- Intermediate gear in the brush drive of a robot vacuum; carries the motion from a small pinion to the brush's gear.
- Turns on a fixed Ø2 steel pin.
- Pinion: module 0.6, 12 teeth, 20°, shifted +0.3, nylon 6; its axis is 12.6 mm from the pin.
- Brush gear: module 0.6, 26 teeth, 20°, shifted +0.3, nylon 6; its axis is 16.8 mm from the pin.
- Room along the pin: 3.6 mm between two fixed bosses.
- The brush takes 0.05 N m at 1,300 rpm, and 0.2 N m when it jams.
- Closed case, greased for life.
- 300,000 a year, to be quiet and cheap.

The distances settle the tooth count. 16.8 mm to a 26-tooth gear of module 0.6 means 56 teeth together, so 30 here; the 12-tooth pinion at 12.6 mm agrees. Both mates are shifted out by 0.3, so this gear is shifted in by 0.3 to keep those centres.

At a jam the tooth force is 0.2 N m / 7.8 mm = 26 N. On a face 3.3 mm wide, with a form factor of about 0.3, that bends the tooth with some 43 MPa. Acetal stands that for a short jam, and normal running is a quarter of it. Acetal also wears well against nylon, better than nylon on itself.

The 3.3 mm width leaves 0.3 mm of end play between the bosses. The bore is 2.1 mm, free on the pin, with grease. The gear is a plain disc without a web: at this width it moulds evenly as it is.

The model, in CadQuery:

```python
"""Roller idler."""

import math
import cadquery as cq

PIN_FREE = 2.1
SHIFT, BACKLASH = 0.3, 0.12
IDLER = (0.6, 30)


def polar(r, angle):
    return r * math.cos(math.radians(angle)), r * math.sin(math.radians(angle))


def teeth(gear, shift):
    """Involute spur teeth, 20 degrees, with one tooth on +x."""
    m, z = gear
    base, root, top = m * z / 2 * math.cos(math.radians(20)), m * (z / 2 - 1.25 + shift), m * (z / 2 + 1 + shift)
    involute = lambda r: math.tan(math.acos(base / r)) - math.acos(base / r)
    thick = m * (math.pi / 2 + 2 * shift * math.tan(math.radians(20))) - BACKLASH / 2
    half = lambda r: math.degrees(thick / (m * z) + involute(m * z / 2) - involute(r))
    mid = (base + top) / 2
    outline = cq.Workplane("XY").moveTo(*polar(root, -half(base)))
    for k in range(z):
        a = 360 * k / z
        outline = (
            outline.lineTo(*polar(base, a - half(base)))
            .threePointArc(polar(mid, a - half(mid)), polar(top, a - half(top)))
            .lineTo(*polar(top, a + half(top)))
            .threePointArc(polar(mid, a + half(mid)), polar(base, a + half(base)))
            .lineTo(*polar(root, a + half(base)))
        )
        if k < z - 1:
            outline = outline.lineTo(*polar(root, a + 360 / z - half(base)))
    return outline.close()


result = teeth(IDLER, -SHIFT).extrude(3.3).faces(">Z").workplane(origin=(0, 0, 3.3)).hole(PIN_FREE)
```
